The air valve of a diaphragm pump slides on a steel plate, which is screwed down onto an aluminium housing, metal to metal. Design the seal that keeps the air passages under that plate apart. Supply air at up to 8.4 bar surrounds it, and some passages are vented.

It lies in a recess 1 mm deep made of three overlapping rectangles with 4 mm corners. With X across, Y backwards and the middle pilot passage as origin, they are 30 × 12 mm centred on Y0, 12 × 21 mm on Y10 and 32 × 31 mm on Y28.

Through it pass three slots of 5 × 22 mm at 9 mm pitch on Y28, and three pilot passages of 3.3 mm at 8.5 mm pitch on Y0. The seal may narrow none. A groove in the floor, 3.3 mm wide, joins the two middle ones.

The air is dry, at 5 to 60 °C, and the sliders above are greased. Site fitters replace the seal. Volume is 5,000 a year.

One flat piece can seal all six passages, so I cut it from 1.2 mm nitrile sheet on a steel-rule die. Nitrile tolerates the grease. A single piece is also easier to fit on site than separate rings.

The plate closes on metal, so the recess alone sets the squeeze: 0.2 mm of 1.2 mm, or 17%. Tightening the screws harder doesn't change it.

Rubber hardly changes volume, so it needs somewhere to go. The outline is 0.5 mm smaller than the recess all round, and each opening is 0.5 mm larger than its passage on every side. The large slots become 6 × 23 mm and the pilot holes 4.3 mm. The narrowest web, between two slots, is 3 mm wide. Squeezed by a sixth, it grows to about 3.6 mm, or 0.3 mm a side, and still stays clear of the air's path.

Webs of 3 mm and more also cut cleanly and hold together while the seal is handled.

The part in CadQuery (millimetres):

```python
"""Valve plate seal."""

import cadquery as cq

MAIN_Y = 28
MAIN_PORTS = (9, 5, 22)
PILOT_PORTS = (8.5, 2.5, 5)
SEAL_SHEET = 1.2
SEAL_ROOM = 0.5
SEAL_R = 3.5
SEAL_LOBES = [(29, 11, 0), (11, 20, 10), (31, 30, MAIN_Y)]  # width, length, place
PILOT_RISER = 3.3


def seal_outline():
    outline = cq.Workplane("XY")
    for width, length, y in SEAL_LOBES:
        lobe = (
            cq.Workplane("XY", origin=(0, y, 0))
            .box(width, length, SEAL_SHEET, centered=(True, True, False))
            .edges("|Z")
            .fillet(SEAL_R)
        )
        outline = outline.add(lobe) if not outline.vals() else outline.union(lobe)
    return outline


def valve_ports(room):
    main = (
        cq.Workplane("XY", origin=(0, MAIN_Y, 0))
        .rarray(MAIN_PORTS[0], 1, 3, 1)
        .box(
            MAIN_PORTS[1] + 2 * room,
            MAIN_PORTS[2] + 2 * room,
            SEAL_SHEET,
            centered=(True, True, False),
        )
        .edges("|Z")
        .fillet(1.5)
    )
    pilot = (
        cq.Workplane("XY")
        .rarray(PILOT_PORTS[0], 1, 3, 1)
        .circle(PILOT_RISER / 2 + room)
        .extrude(SEAL_SHEET)
    )
    return main, pilot


main_ports, pilot_ports = valve_ports(SEAL_ROOM)
seal = seal_outline().cut(main_ports).cut(pilot_ports)

result = seal
```
